The roller brush of a pool cleaner turns between two ABS arms, and each end needs a bearing fixed in the arm. With the arm's inner face as datum, its bore is 15.92 mm across there, narrows by 0.5 degrees a side and is 6.2 mm deep. The brush's journal is acetal, 12 mm across with the same taper, and a 17 mm collar on it stands 1.5 mm before the face. The brush turns at 105 rpm, under water, among sand and without grease. When it jams, the gear beside the bearing pushes with about 105 N. The brush also pushes sideways, so its collar must not rub on the arm. Two per robot make 40,000 a year.

Acetal running on acetal wears itself, so against this journal I take HDPE: it is slippery in water and takes little harm from a pool's chlorine. It is soft, but the load allows it, since 105 N on 12 × 7.4 mm is 1.2 MPa.

The outside is 16 mm, 0.08 mm over the arm's bore, and tapers with it, so the bush presses in and grips along its whole depth. A chamfer at the thin end starts it.

The bore is 12.2 mm and tapers like the journal. That leaves 0.2 mm of play along the length before the bush is pressed in, and one core pin forms it. The press closes the bore by about 0.06 mm, so some 0.14 mm is left in the arm, and the journal still runs free. The wall is 1.9 mm.

A flange of 19 mm, 1.2 mm thick, lies on the arm's face. The collar runs against it with 0.3 mm to spare, so it rubs on the flange and never on the arm, which takes the side thrust through the flange. The flange also stops the bush when it is pressed in.

CAD program (CadQuery, mm):

```python
"""Brush bush. Its axis is z, counted from the robot's centre plane: the arm's inner face lies at z = 120 (TUB_X), and the bush goes into the arm toward +z."""

import math
import cadquery as cq

DRAFT = 0.5
LEAD = 0.4
PLAY = 0.2
TUB_X = 120
JOURNAL_D = 12
END_PLAY = 0.3
ARM_GEAR_X = 126.5
BRUSH_BUSH_D, BRUSH_BUSH_FLANGE = 16, (19, 1.2)

d, thick = BRUSH_BUSH_FLANGE
root, tip = TUB_X - thick, ARM_GEAR_X - END_PLAY
slope = math.tan(math.radians(DRAFT))
bore_r = (JOURNAL_D + PLAY) / 2
boss_tip_r = BRUSH_BUSH_D / 2 - (tip - TUB_X) * slope
bore_tip_r = bore_r - (tip - root) * slope

# Half section (radius, z): flange, drafted boss and cored hole, each with its lead
bush = (
    cq.Workplane("XZ")
    .polyline([
        (bore_r + LEAD, root),
        (d / 2, root),
        (d / 2, TUB_X),
        (BRUSH_BUSH_D / 2, TUB_X),
        (boss_tip_r, tip - LEAD),
        (boss_tip_r - LEAD, tip),
        (bore_tip_r, tip),
        (bore_r, root + LEAD),
    ])
    .close()
    .revolve(360, (0, 0), (0, 1))
)

result = bush
```
